Two rotary seals sit one above the other on a 15 mm shaft in an underwater actuator. At 3 MPa the outer one would crush the inner one. Something has to carry its thrust past the inner seal into the aluminium head.

Measure from the shoulder in the head's 25 mm H8 bore. The shoulder's opening is 21 mm across, and the inner seal ends 0.5 mm below it. The outer seal, 25 mm across and 7 mm wide, lies above and needs 0.5 mm of end room. A wiper seats at 10 mm.

The outer seal's heel may bridge a gap of at most 0.3 mm round the shaft. The shaft can wander by 0.11 mm and must never touch. The room is packed with grease. Three a year, fitted by hand from outside.

The seal's thrust is 3 × π/4 × (25² − 15²) = 942 N. It has to reach the shoulder through a flat ring.

Of the 10 mm, the seal and its end room take 7.5 mm, so the ring is 2.5 mm thick. Its bore is 15.3 mm: a gap of 0.15 mm, more than the shaft's wander, and still under 0.3 mm when the shaft moves away. The rim is 24.96 mm, which drops into the bore and keeps the gap even.

It rests on about 105 mm² of shoulder, at 9 MPa. The thrust also tries to dish the ring: 942 N × 1.05 mm / 2π = 157 N mm, or about 40 MPa at its inner edge. 6061-T6 yields near 240 MPa, and it matches the head, so the two don't corrode each other.

Rim and bore are turned in one chucking, to run true. Both outer edges have the same 0.5 mm chamfer, so it can't be fitted wrong way up.

CAD program (build123d, mm):

```python
"""Backing ring. Backs the outer seal's heel, and takes the sea's thrust past the inner seal into the head; it fits either way up."""

from build123d import *

BEARING = (15, 32, 9)
LIP_SEAL = (25, 7)
SEAL_GAP = 0.15
BACKING_T, BACKING_PLAY, BACKING_CHAMFER = 2.5, 0.04, 0.5
SHAFT_R = BEARING[0] / 2
THROAT_R = SHAFT_R + SEAL_GAP
BACKING_R = (LIP_SEAL[0] - BACKING_PLAY) / 2
BACKING_OUTSIDE = [(BACKING_R - BACKING_CHAMFER, BACKING_T), (BACKING_R, BACKING_T - BACKING_CHAMFER), (BACKING_R, BACKING_CHAMFER), (BACKING_R - BACKING_CHAMFER, 0)]
BACKING_INSIDE = [(THROAT_R, BACKING_T), (THROAT_R, 0)]
outside = BACKING_OUTSIDE
inside = BACKING_INSIDE

with BuildPart() as piece:
    with BuildSketch(Plane.XZ):
        Polygon(*outside, *inside[::-1], align=None)
    revolve(axis=Axis.Z)

result = piece.part
```
